At the machine's end of a drawbar, this part forms the hinge that lets the bar rise and fall while it steers the front wheels. It turns on a 16 mm pin between two fork plates with inner faces 104 mm apart, and the bar, a 38 mm round tube, is joined to its middle at a right angle. The bar pulls with up to 3 kN, and a person swinging it sideways puts 300 N on the far end of its eye, 934 mm from the pin; the hinge runs dry in dust and water, and 150 are wanted each year.

Sideways steering is the harder load: 300 N × 934 mm = 280 N m must pass into the fork. Using the fork's full width keeps the forces low, at 280 / 0.103 = 2.7 kN near the ends. The knuckle is therefore 103 mm long and has 0.5 mm of play at each side.

It is 40 mm round bar of S235, which welds well to the tube. At 2 mm more than the tube's diameter, it fills the whole saddle cut in the tube's end.

A 16.5 mm hole runs right through for the pin and leaves 11.7 mm of wall. A 3 kN pull presses the pin with under 2 MPa. The sideways load presses harder, with 10 MPa or more at the ends of the hole (6 × 280,000 N mm / (16 mm × (103 mm)²) = 9.9 MPa), but the bar hardly turns on the pin under it, so it needs no bush. The ends are faced and chamfered, and the hole is drilled in the lathe.

CAD program (FreeCAD, mm):

```python
"""Towbar knuckle."""

import FreeCAD as App
import Part
from FreeCAD import Vector

FORK_Y = 52
PIVOT_D = 16
KNUCKLE_D = 40

half_length = FORK_Y - 0.5

upper = Part.makeCylinder(KNUCKLE_D / 2, half_length)
lower = Part.makeCylinder(KNUCKLE_D / 2, half_length, Vector(0, 0, 0), Vector(0, 0, -1))
knuckle = upper.fuse(lower)

# Its outer corners are chamfered.
end_edges = [e for e in knuckle.Edges if abs(abs(e.CenterOfMass.z) - half_length) < 1e-4]
knuckle = knuckle.makeChamfer(1, end_edges)

bore = Part.makeCylinder(
    (PIVOT_D + 0.5) / 2, 2 * half_length + 2, Vector(0, 0, -half_length - 1)
)
result = knuckle.cut(bore)
Part.show(result)
```
